A robot's tilting wrist hangs between a reducer on one side and a supporting ball bearing on the other. This part is the fixed journal for that bearing, and a small drive shaft runs through it.

Distances run along the tilt axis from the wrist centre.
- Fixed housing: face at 40 mm, 30 mm bore down to 25 mm, open beyond; four M4 threads on a 39 mm circle
- Support bearing 50 × 65 × 7 mm, from 46 to 53 mm. Its outer ring slides in the tilting part's 65 mm bore and may float 0.7 mm outward, no more
- Drive shaft in two bearings, 10 × 22 × 6 mm, at 22.5–28.5 and 50–56 mm, with 0.1 mm end play
- A bevel gear's hub ends at 22 mm; a spur gear's hub begins at 56 mm
- Radial load on the support bearing: up to 1.5 kN
- Grease; 200 a year

All the seats share one axis, so this is a lathe part. The screw holes follow on the mill.

A 29.95 mm spigot centres it in the housing, and a 50 mm journal, pressed into the support bearing, stands on the housing's face. The load acts only 9.5 mm beyond that face: 1,500 × 9.5 gives 14 Nm, which four M4 screws can hold.

The screw heads must sink inside the journal. Their 8 mm pockets leave 1.5 mm of wall under the bearing seat. That thin wall and its press fit are why I use 42CrMo4.

A 54 mm step touches the bearing's inner ring only. Above it a 64 mm collar stands 0.7 mm clear of the outer ring and ends its float. Inside, a 19 mm waist between the two 22 mm seats sets the shaft bearings and their 0.1 mm play.

CAD program (build123d, mm):

```python
"""Trunnion."""

import math
from collections import namedtuple
from build123d import *

LEAD_IN = 0.5
PRESS = 0.01  # oversize of shafts in bearings and keyed hubs, k5 to m5
SLIP = 0.05  # play of pilots
END_PLAY = 0.1  # between the two bearings of a cross shaft
SHIM_T = 0.5  # behind each bevel gear; picked from 0.1 to 1 for a backlash of 0.05 to 0.1
CENTRE = (0, 0)
PITCH = {3: 0.5, 4: 0.7, 5: 0.8, 6: 1, 8: 1.25, 10: 1.5, 12: 1.75, 16: 2}
TAP_DRILL = {3: 2.5, 4: 3.3, 5: 4.2, 6: 5, 8: 6.8, 10: 8.5, 12: 10.2, 16: 14}
CLEAR = {3: 3.4, 4: 4.5, 5: 5.5, 6: 6.6, 8: 9, 10: 11, 12: 13.5, 16: 18.5}
BEARINGS = {"6800": (10, 19, 5), "HK1312": (10, 19, 12), "6900": (10, 22, 6), "6805": (25, 37, 7), "6810": (50, 65, 7), "6814": (70, 90, 10), "6919": (95, 130, 18)}


def polar(radius, angle, about=CENTRE):
    return about[0] + radius * math.cos(math.radians(angle)), about[1] + radius * math.sin(math.radians(angle))


def bolt_circle(diameter, count, start=0, about=CENTRE):
    return [polar(diameter / 2, start + 360 * k / count, about) for k in range(count)]


CORE_Y = 40
Mitre = namedtuple("Mitre", "module teeth face bore hub back")
TURN_MITRE = Mitre(1.5, 18, 6, 10, 16, 22)
GEAR_Y, SLEEVE_D, SUPPORT_Y, SUPPORT_FLOAT = 56, 30, 46, 0.7
TRUNNION_HOLES = bolt_circle(39, 4, 45)


def point(axis, spot, level):
    u, v = spot[:2]
    return Vector({"X": (level, u, v), "Y": (u, level, v), "Z": (u, v, level)}[axis[-1]])


def sign(side):
    return -1 if side[0] == "-" else 1


def facing(side, level=0, spot=CENTRE, turn=0):
    """The plane at that level which looks toward side, its x turned about the axis."""
    return Plane(point(side, spot, level), point(side, polar(1, turn), 0), point(side, CENTRE, sign(side)))


def outline(axis, level, corners):
    """A closed outline through corners (u, v) or (u, v, radius)."""
    spots, ends = [point(axis, c, level) for c in corners], []
    for k, (corner, p) in enumerate(zip(corners, spots)):
        if len(corner) == 2:
            ends.append((p, None, p))
            continue
        a, b = (spots[k - 1] - p).normalized(), (spots[(k + 1) % len(spots)] - p).normalized()
        half, r = math.radians(a.get_angle(b)) / 2, corner[2]
        ends.append((p + a * r / math.tan(half), p + (a + b).normalized() * (r / math.sin(half) - r), p + b * r / math.tan(half)))
    edges = []
    for (start, middle, end), following in zip(ends, ends[1:] + ends[:1]):
        edges += [Edge.make_three_point_arc(start, middle, end)] if middle else []
        edges.append(Edge.make_line(end, following[0]))
    return Wire(edges)


def oblong(u0, u1, v0, v1, radius=0):
    return [(u, v, radius) if radius else (u, v) for u, v in ((u0, v0), (u1, v0), (u1, v1), (u0, v1))]


def prism(axis, corners, start, end):
    return Solid.extrude(Face(outline(axis, start, corners)), point(axis, CENTRE, end - start))


def spun(axis, profile, spot=CENTRE):
    """A profile of (radius, level) or (radius, level, fillet), revolved about the axis through spot."""
    face = Face(outline("Y", 0, profile))
    return Solid.revolve(face, 360, Axis.Z).moved(facing(axis[-1], 0, spot, 17).location)


def rod(axis, diameter, start, end, spot=CENTRE):
    return Solid.make_cylinder(diameter / 2, abs(end - start), facing(axis[-1], min(start, end), spot))


def turned_about_z(solid, angle):
    return solid.rotate(Axis.Z, angle)


Cut = namedtuple("Cut", "name kind side spots size top bottom cored island place", defaults=(0, 0, Location()))
POCKET_R = 11


def corner_radius(cut):
    return cut.size[1] / 2 if cut.kind == "keyway" else (*cut.size, POCKET_R)[3]


def tap_reach(cut):
    """The level to which a blind thread's core hole is drilled."""
    return cut.bottom - sign(cut.side) * 2 * PITCH[cut.size]


def removed_by(cut, spot):
    place, depth = cut.place * facing(cut.side, cut.top, spot).location, abs(cut.top - cut.bottom)
    if isinstance(cut.size, tuple):
        (length, width, turn), radius = cut.size[:3], corner_radius(cut) - 0.01 * (cut.kind == "keyway")
        return [turned_about_z(prism("Z", oblong(-length / 2, length / 2, -width / 2, width / 2, radius), -depth, 0), turn * sign(cut.side) * (-1 if "Y" in cut.side else 1)).moved(place)]
    r = cut.size / 2
    if cut.kind == "seat":
        return [spun("Z", [(0, -depth), (r, -depth), (r, -LEAD_IN), (r + LEAD_IN, 0), (0, 0)]).moved(place)]
    if cut.island:
        return [spun("Z", oblong(cut.island / 2, r, -depth, 0)).moved(place)]
    if cut.kind == "tap":
        core, reach = TAP_DRILL[cut.size] / 2, abs(cut.top - tap_reach(cut))
        return [spun("Z", [(0, -reach), (core, -reach), (core, -depth), (r, -depth), (r, 0), (0, 0)]).moved(place)]
    return [rod(cut.side, cut.size, cut.top, cut.bottom, spot).moved(cut.place)]


def machine(cuts):
    """Takes the features out of the part that is being built."""
    for cut in cuts:
        add([solid for spot in cut.spots for solid in removed_by(cut, spot)], mode=Mode.SUBTRACT)


def steps(start, rows, inside=False, lead_in=LEAD_IN):
    """The line of a turned surface through rows of (diameter, end), with lead-ins at its ends and shoulders."""
    line, out = [], -1 if inside else 1
    relief = lambda n: not inside and 0 < n < len(rows) - 1 and rows[n][0] < min(rows[n - 1][0], rows[n + 1][0])
    for k, (d, end) in enumerate(rows):
        r, edge = d / 2, min(lead_in, abs(end - start) / 2 - 0.1)
        rises = [d and (not 0 <= n < len(rows) or (out * (d - rows[n][0]) > 1.5 and not relief(n))) for n in (k - 1, k + 1)]
        line += [(r - out * edge, start), (r, start + edge)] if rises[0] else [(r, start)]
        line += [(r, end - edge), (r - out * edge, end)] if rises[1] else [(r, end)]
        start = end
    return line


Turned = namedtuple("Turned", "start outside inside cuts lead_in", defaults=((), (), LEAD_IN))


def half_section(piece):
    outside = steps(piece.start, piece.outside, False, piece.lead_in)
    inside = steps(piece.start, piece.inside or [(0, piece.outside[-1][1])], True, piece.lead_in)
    return outside + inside[::-1]


TURN_BACK = TURN_MITRE.back + SHIM_T
TRUNNION = Turned(TURN_MITRE.back, [(SLEEVE_D - SLIP, CORE_Y), (50 + PRESS, SUPPORT_Y + 7), (54, SUPPORT_Y + 7 + SUPPORT_FLOAT), (BEARINGS["6810"][1] - 1, GEAR_Y)],
                  [(22, TURN_BACK + 6), (19, GEAR_Y - 6 - END_PLAY), (22, GEAR_Y)],
                  [Cut("screw heads", "spot", "+Z", TRUNNION_HOLES, 8, GEAR_Y, CORE_Y + 8), Cut("screws", "drill", "+Z", TRUNNION_HOLES, CLEAR[4], CORE_Y + 8, CORE_Y)])
piece = TRUNNION

with BuildPart() as turned:
    with BuildSketch(Plane.XZ):
        Polygon(*half_section(piece), align=None)
    revolve(axis=Axis.Z)
    machine(piece.cuts)

result = turned.part
```
